A firefighting robot's water cannon stands on the 4 mm aluminium roof of a sealed, welded hull. The sheet alone can't hold it, so a member under the roof must take each row of foot screws.

- Datum: roof underside, on the hull's centreline.
- Side walls: inner faces 228 mm to each side, aluminium.
- Two M10 screws come down 60 mm to each side of the centreline and reach 18 mm below the datum.
- Recoil pulls the row up with 3 kN in total.
- Water lies on the roof and must not get in along the screws.
- A battery starts 44.6 mm below the datum.
- 200 needed a year.

Two upward pulls of 1.5 kN must reach the side walls, and the screw holes must stay watertight. I use a solid 30 x 30 mm bar of 6061-T6, sawn to 456 mm so that it touches both walls and can be welded to them and to the roof. It leaves 14.6 mm above the battery.

Taken as simply supported, the bar bends under 1,500 N × 168 mm = 252 N m. With the 10 mm hole taken out of the full height, the section modulus is 20 × 30² / 6 = 3,000 mm³, so stress is 84 MPa. That allows for metal softened by welding, and ignores the roof's help.

The M10 threads are blind, 21 mm deep for the 18 mm of screw. The drill's point stops about 4 mm above the underside, so with the bar welded all round, water in a screw hole has no way into the hull.

CAD program (FreeCAD, mm):

```python
"""Cross member. Y runs across the hull; Z = 0 is the bar's underside, so the roof's underside is at Z = 30."""

import FreeCAD as App
import Part
from FreeCAD import Vector

SIDES = (-1, 1)  # right, left
PITCH = {3: 0.5, 4: 0.7, 5: 0.8, 6: 1, 8: 1.25, 10: 1.5, 12: 1.75}  # ISO 261 coarse
HULL_Y = 232
HULL_T = 4
MEMBER_W, MEMBER_H, MEMBER_THREAD = 30, 30, 21  # cross members under the monitor
FOOT_HOLES = 120


def drilled(d, depth, point=0.18):
    """A blind hole with the drill's point, going down from z = 0."""
    bore = Part.makeCylinder(d / 2, depth, Vector(0, 0, -depth))
    tip = Part.makeCone(0, d / 2, point * d, Vector(0, 0, -depth - point * d))
    return bore.fuse(tip)


def tapped(d, depth):
    """A blind thread in a hole that is drilled two pitches deeper."""
    core = round(d - PITCH[d], 1)
    thread = Part.makeCylinder(d / 2, depth, Vector(0, 0, -depth))
    return drilled(core, depth + 2 * (d - core)).fuse(thread).removeSplitter()


length = 2 * (HULL_Y - HULL_T)
member = Part.makeBox(MEMBER_W, length, MEMBER_H, Vector(-MEMBER_W / 2, -length / 2, 0))
for side in SIDES:
    hole = tapped(10, MEMBER_THREAD)  # blind, so that the hull stays tight
    member = member.cut(hole.translated(Vector(0, side * FOOT_HOLES / 2, MEMBER_H)))

result = member.removeSplitter()
Part.show(result)
```
